- Carries a beam roller on a cutting machine and lets the fitter shift it, to take out play and set the beam's tilt. At least 1 mm either way is needed.
- Seat: a reamed 14 mm hole in a 12 mm upright plate; a heavy washer on the far side must clamp the plate itself.
- Roller: 8 bore, 30 outside, 14 wide; inner ring 13 across; seals set back 0.5. Its middle runs 27 from the plate's face.
- An 8 mm axle clamps the stack.
- Setting is done with a spanner from the side, the axle slackened.
- Up to 1.4 kN across the roller.
- Yearly need: 900.

Turning the bush must move the roller, so its 8 mm bore sits 1.5 mm off the spigot's axis. That gives 1.5 mm either way and still leaves 13.95 / 2 - 4 - 1.5 = 1.5 mm of wall at the spigot's thinnest side.

The body is 18 mm hexagon bar, so the spanner flats come with the stock. It is 20 long, which with half the roller's 14 puts the middle at 27. The spigot is 11 long in a 12 mm plate, so the washer grips the plate. A 15 mm nose, 2 long, meets the inner ring and keeps the hexagon off the seal.

The load acts 27 mm out and tilts the bush with 1400 x 27 = 38 N m. At worst the axle stands 9 - 1.5 = 7.5 mm from the hexagon's edge, so that needs 5 kN of clamping, which the M8 axle must be tightened to hold. I turn it in free-cutting steel, then drill and ream the offset bore in a jig.

The model, in FreeCAD:

```python
"""Eccentric bush."""

import math

import FreeCAD as App
import Part
from FreeCAD import Vector

UP = Vector(0, 0, 1)

bore = 8
bush_af = 18
bush_l = 20
nose_d = 15
seat = 14
throw = 1.5
BUSH_SPIGOT = 11
BUSH_FIT = 0.05


def half_section(points):
    """The (radius, z) outline of a turned piece, ready to revolve."""
    corners = [Vector(r, 0, z) for r, z in points]
    return Part.Face(Part.makePolygon(corners + corners[:1]))


def hexagon(af, z=0):
    r = af / 2 / math.cos(math.radians(30))
    corners = [Vector(r * math.cos(math.radians(60 * i)), r * math.sin(math.radians(60 * i)), z) for i in range(6)]
    return Part.Face(Part.makePolygon(corners + corners[:1]))


def bush_lines():
    """The spigot, and the nose that bears on the roller's inner ring."""
    r = (seat - BUSH_FIT) / 2
    return [(r - 0.4, BUSH_SPIGOT), (r, BUSH_SPIGOT - 0.4), (r, 0)], [(nose_d / 2, -bush_l), (nose_d / 2, 2 - bush_l)]


spigot, nose = bush_lines()
turned = half_section([(0, -bush_l), (0, BUSH_SPIGOT), *spigot, *nose[::-1]]).revolve(Vector(0, 0, 0), UP, 360)
flats = hexagon(bush_af, 2 - bush_l).extrude(UP * (bush_l - 2))
axle_bore = Part.makeCylinder(bore / 2, bush_l + BUSH_SPIGOT, Vector(throw, 0, -bush_l), UP)

result = turned.fuse(flats).removeSplitter().cut(axle_bore)
Part.show(result)
```
